Inside a robot's wrist, this wheel takes the tool's rotation from a pinion that crosses it. Heights count from the pitch plane, positive toward the pinion.

The pinion is a left-hand, three-start thread: lead 15 mm, pitch diameter 15 mm, 30° flanks. Its axis lies at +7.5 mm and misses the wheel's axis by 20.5 mm: looking inward along the pinion, with the wheel below, the wheel's axis lies to the right. The thread reaches from 67 to 30.5 mm short of the wheel's axis, measured along the pinion. The ratio is 40:3.

The wheel sits on a 25.01 mm shaft, between a collar at −2.5 mm and a bearing's inner ring at −10.5 mm. A housing end, 62 mm across, comes down to +1 mm in the middle. The chamber is 101 mm across, with its floor at −9.5 mm.

Peak torque is 35 N·m, in oil. Quantity 2,000 a year.

Forty teeth on the wheel's face meet three thread starts. The toothed ring runs from 74 to 96 mm in diameter. Its inner edge meets the pinion √(37² − 20.5²) = 30.8 mm from the axis, just before the thread ends. It also clears the 62 mm housing end, and outside it leaves 2.5 mm to the chamber wall.

Each groove follows the path that the thread sweeps as the two roll together, with 0.05 mm of play. Such flanks can be milled, so the blank is turned, grooved on the mill and case-hardened. 16MnCr5 gives a hard flank over a tough core.

A 5 mm web joins ring and bore, and a 33 mm hub fills the space to the bearing. Less its lead-in, the seat is only 7.5 mm long yet carries all the torque. The bore is therefore ground to 24.96 mm, for 0.05 mm of interference. At friction of 0.12 that holds about 130 N·m nominally.

CAD program (build123d, mm):

```python
"""Turn wheel."""

import math
from collections import namedtuple
from build123d import *

SEAT = 0.01
LEAD_IN = 0.5
MARK_D, MARK_DEPTH = 3, 0.8  # zero marks; this wheel has none
EDGE_BREAK = 0.3  # at the mouths of such marks
PITCH = {3: 0.5, 4: 0.7, 5: 0.8, 6: 1, 8: 1.25, 10: 1, 12: 1, 20: 1.5}
TAP_DRILL = {3: 2.5, 4: 3.3, 5: 4.2, 6: 5, 8: 6.8, 10: 9, 12: 11, 20: 18.5}
ADD = Mode.ADD
CUT = Mode.SUBTRACT


def spot(axis, u, v, w):
    """The point at w along an axis and (u, v) across it: x has (y, z), y has (x, z), z has (x, y)."""
    return Vector({"x": (w, u, v), "y": (u, w, v), "z": (u, v, w)}[axis[-1]])


def sense(side):
    return -1 if side[0] == "-" else 1


def polar(radius, angle, about=(0, 0)):
    return about[0] + radius * math.cos(math.radians(angle)), about[1] + radius * math.sin(math.radians(angle))


def rect(u0, u1, v0, v1, r=0):
    return [(u0, v0, r), (u1, v0, r), (u1, v1, r), (u0, v1, r)]


def swung(corners, angle, to=(0, 0)):
    """Corners turned about the origin, then shifted."""
    c, s = polar(1, angle)
    return [(to[0] + c * u - s * v, to[1] + s * u + c * v, *rest) for u, v, *rest in corners]


def rounded_face(points, radii):
    """A flat face through corner points, each rounded by its radius."""
    stations = []
    for k, (p, r) in enumerate(zip(points, radii)):
        back, on = (points[k - 1] - p).normalized(), (points[(k + 1) % len(points)] - p).normalized()
        half = math.radians(back.get_angle(on)) / 2
        stations.append([p + back * (r / math.tan(half)), p + (back + on).normalized() * (r / math.sin(half) - r), p + on * (r / math.tan(half))] if r else [p])
    edges = []
    for here, there in zip(stations, stations[1:] + stations[:1]):
        if len(here) == 3:
            edges.append(Edge.make_three_point_arc(*here))
        if (there[0] - here[-1]).length > 1e-6:
            edges.append(Edge.make_line(here[-1], there[0]))
    return Face(Wire(edges))


def outline(axis, w, corners):
    """A sketch across an axis, from corners (u, v) or (u, v, radius)."""
    return rounded_face([spot(axis, c[0], c[1], w) for c in corners], [c[2] if len(c) > 2 else 0 for c in corners])


def pad(axis, corners, a, b, mode=ADD):
    """Extrudes an outline from a to b."""
    return extrude(outline(axis, min(a, b), corners), abs(b - a), dir=spot(axis, 0, 0, 1), mode=mode)


def turned(axis, profile, at=(0, 0), mode=ADD):
    """Revolves (diameter, w) or (diameter, w, radius) corners."""
    half = rounded_face([spot(axis, at[0] + c[0] / 2, at[1], c[1]) for c in profile], [c[2] if len(c) > 2 else 0 for c in profile])
    return revolve(half, Axis(spot(axis, *at, 0), spot(axis, 0, 0, 1)), mode=mode)


def machine(cuts):
    """Cuts a table of seats, holes and threads into the part being built."""
    tools = []
    for kind, side, at, d, top, floor in cuts:
        if kind == "slot":
            (u0, u1), (v0, v1) = map(sorted, zip(*at))
            tools.append(pad(side, rect(u0 - d / 2, u1 + d / 2, v0 - d / 2, v1 + d / 2, d / 2), top, floor, Mode.PRIVATE))
            continue
        up = sense(side)
        wall = [(d, top), (d, floor)]
        if kind in ("seat", "dowel"):
            wall = [(d + 2 * LEAD_IN, top), (d, top - up * LEAD_IN), (d, floor)]
        if kind == "dowel":
            wall += [(d - 0.25, floor), (d - 0.25, floor - up)]
        if kind == "thread":
            wall += [(TAP_DRILL[d], floor), (TAP_DRILL[d], floor - up * 2 * PITCH[d])]
        tools += [turned(side, [(0, top), *wall, (0, wall[-1][1])], p, Mode.PRIVATE) for p in at]
    add(tools, mode=CUT)


def mark(mouths):
    """Spot-drills zero marks and breaks their mouths."""
    dot = turned("z", [(0, 0.5), (MARK_D + 2 * EDGE_BREAK + 1, 0.5), (MARK_D, -EDGE_BREAK), (MARK_D, -MARK_DEPTH), (0, -MARK_DEPTH - 0.3 * MARK_D)], mode=Mode.PRIVATE)
    add([dot.moved(mouth.location) for mouth in mouths], mode=CUT)


BACKLASH = 0.03
SET_BACKLASH = 0.025
Gear = namedtuple("Gear", "module teeth shift backlash", defaults=[0, BACKLASH])
WRIST_GEAR = Gear(1, 38)


def centres(a, b):
    return a.module * (a.teeth + b.teeth) / 2


Ring = namedtuple("Ring", "bore outside width")
FORK_BEARING = Ring(25, 52, 20.6)


def around(shape, angles):
    return [shape.rotate(Axis.Z, a) for a in angles]


PINION_Y = 32
PINION_DROP = math.sqrt(centres(WRIST_GEAR, WRIST_GEAR) ** 2 - PINION_Y ** 2)  # offset of the face gear pinions
CARTRIDGE_TO = -67
FORK_SEAT = -50


def tip(gear):
    return gear.module * (gear.teeth + 2 + 2 * gear.shift)


def half_tooth(gear, r):
    """Half the angle that an involute tooth takes up at a radius."""
    m, z, shift, backlash = gear
    pressure = math.radians(20)
    at_r = math.acos(min(1, m * z / 2 * math.cos(pressure) / r))
    thickness = m * (math.pi / 2 + 2 * shift * math.tan(pressure)) - backlash
    return math.degrees(thickness / (m * z) + math.tan(pressure) - pressure - math.tan(at_r) + at_r)


def cut_teeth(gear, a, b):
    """Cuts spur teeth into a turned blank, the first on +x."""
    top, root = tip(gear) / 2 + 0.05, tip(gear) / 2 - 2.25 * gear.module
    foot = max(root, gear.module * gear.teeth / 2 * math.cos(math.radians(20)))
    edges, pitch = [], 360 / gear.teeth
    for k in range(gear.teeth):
        rise, fall, following = ([Vector(polar(r, n * pitch + s * half_tooth(gear, r))) for r in (root, foot, (foot + top) / 2, top)] for n, s in ((k, -1), (k, 1), (k + 1, -1)))
        edges += [Edge.make_three_point_arc(*rise[1:]), Edge.make_line(rise[3], fall[3]), Edge.make_three_point_arc(*fall[:0:-1]), Edge.make_line(fall[0], following[0])]
        if foot > root:
            edges += [Edge.make_line(rise[0], rise[1]), Edge.make_line(fall[1], fall[0])]
    gaps = Face(Wire.make_circle(top + 2), [Wire(edges)]).moved(Pos(0, 0, a))
    extrude(gaps, b - a, dir=(0, 0, 1), mode=CUT)


Round = namedtuple("Round", "profile teeth cuts marks", defaults=[None, [], []])


def round_piece(piece):
    with BuildPart() as part:
        turned("z", piece.profile)
        if piece.teeth:
            cut_teeth(*piece.teeth)
        if piece.cuts:
            machine(piece.cuts)
        if piece.marks:
            mark(piece.marks)
    return part.part


STARTS = 3
THREAD_PITCH = 5
THREAD_D = 15
THREAD_WIDTH = 2.7
THREAD_PLAY = 2 * SET_BACKLASH
FLANK = 30
FaceGear = namedtuple("FaceGear", "teeth inside outside hand pinion_end")
TURN_FACE = FaceGear(40, 74, 96, -1, -30.5)
FACE_PLANE, FACE_TIP, FACE_ROOT = PINION_Y + THREAD_D / 2, 1.1, -1.5
TURN_PRESS = 0.05  # this short seat carries all the wheel's torque; the wheel is pressed on warm
TURN_BORE, TURN_HUB = FORK_BEARING.bore + SEAT - TURN_PRESS, FORK_SEAT + FACE_PLANE
TURN_WHEEL = Round([(TURN_BORE, TURN_HUB), (33, TURN_HUB), (33, -7.5), (94, -7.5), (TURN_FACE.outside, -6.5), (TURN_FACE.outside, FACE_TIP), (TURN_FACE.inside, FACE_TIP), (TURN_FACE.inside, -2.5), (26, -2.5), (TURN_BORE, -3)])


def half_thread(d):
    """Half the thread's width along the pinion, at a diameter."""
    return (THREAD_WIDTH - (d - THREAD_D) * math.tan(math.radians(FLANK))) / 2


def tooth_line(gear, u):
    """The point of a face wheel's groove that meets the pinion's crest at u, along the pinion."""
    roll = gear.hand * gear.teeth * THREAD_PITCH / 360
    return swung([(u, -gear.hand * PINION_DROP)], -(u - CARTRIDGE_TO) / roll)[0]


def tooth_stations(gear, count):
    first, last = (-math.sqrt((d / 2) ** 2 - PINION_DROP ** 2) for d in (gear.outside + 6, gear.inside - 4))
    return [first + (last - first) * k / (count - 1) for k in range(count)]


def flank_point(gear, radius, height, side):
    """The furthest that the thread reaches round the wheel at a radius and height, as the two roll together."""
    def reached(across):
        v, below = across - gear.hand * PINION_DROP, THREAD_D / 2 - height
        u = -math.sqrt(radius ** 2 - v ** 2)
        crest = u - gear.hand * STARTS * THREAD_PITCH * math.atan2(across, below) / math.tau - side * (half_thread(2 * math.hypot(across, below)) + THREAD_PLAY / 2)
        return 180 + math.degrees(math.atan(v / u)) - (crest - CARTRIDGE_TO) * 360 / (gear.hand * gear.teeth * THREAD_PITCH)
    return Vector(*polar(radius, max((reached(k / 20) for k in range(-80, 81)), key=lambda angle: side * gear.hand * angle)), height)


def groove_flank(gear, u, height, side):
    """The flank's point in the section square to the groove at u."""
    middle = Vector(tooth_line(gear, u))
    along, radius = (Vector(tooth_line(gear, u + 0.01)) - middle).normalized(), middle.length
    for _ in range(4):
        radius -= (flank_point(gear, radius, height, side) - middle).dot(along) * along.dot(middle.normalized())
    point = flank_point(gear, radius, height, side)
    return point - along * (point - middle).dot(along)


blank = TURN_WHEEL
gear = TURN_FACE

sections = []
for u in tooth_stations(gear, 6):
    left, right = ([groove_flank(gear, u, height, side) for height in (-FACE_TIP, 0, FACE_TIP + 0.2)] for side in (-1, 1))
    root = (left[0] + right[0]) / 2 + Vector(0, 0, FACE_TIP + FACE_ROOT)
    sections.append(Face(Wire([Edge.make_spline(left), Edge.make_line(left[-1], right[-1]), Edge.make_spline(right[::-1]), Edge.make_three_point_arc(right[0], root, left[0])])))
with BuildPart() as part:
    add(round_piece(blank))
    add(around(loft(sections, mode=Mode.PRIVATE), [360 * k / gear.teeth for k in range(gear.teeth)]), mode=CUT)

result = part.part
```
